Inside a cast-resin current transformer for 12 kV, this part carries the primary current straight through two ring windings with a clear bore of 62 mm, from one copper terminal to the other. The terminals are 15 mm thick, stand with their inner faces 210 mm apart, and each has a 20 mm through hole on the common axis; the joints must be permanent, as everything is then cast in resin. It carries 630 A continuously and 20 kA for 4 s, the resin round it has to insulate 12 kV from the windings, and with three transformers in each of 600 panels, 1800 are needed a year.

Current asks for a thick rod, and insulation for a thin one. At 22 mm diameter the section is 380 mm², so 630 A gives 1.7 A/mm², and 20 mm of resin remains all round to the windings.

In a short circuit, 20,000 / 380 = 52.6 A/mm² flows for 4 s. With 0.025 Ω mm²/m for hot copper and 3.45 J/cm³K, that heats the rod by 52.6² × 4 × 0.025 / 3.45 = 80 K.

The material is plain electrolytic copper, sawn from round bar. A spigot, 19.9 mm across and 15 mm long, is turned on each end. It fills the terminal's thickness and leaves 0.1 mm on the diameter for brazing filler. The shoulders lie 210 mm apart and set the terminals' distance without a jig stop. The rod is the same from both ends, so it can't be put in the wrong way round.

The model, in OpenSCAD:

```openscad
// Transformer rod.

$fn = 96;

CT_ROD_D = 22;
CT_SPIGOT = 20;
CT_BAR_T = 15;
CT_LEG = 120;

module boss(d, z0, z1) {
    translate([0, 0, z0])
        cylinder(d = d, h = z1 - z0);
}

module transformer_rod() {
    union() {
        boss(CT_ROD_D, CT_BAR_T - CT_LEG, CT_LEG - CT_BAR_T);
        boss(CT_SPIGOT - 0.1, -CT_LEG, CT_LEG);
    }
}

transformer_rod();
```
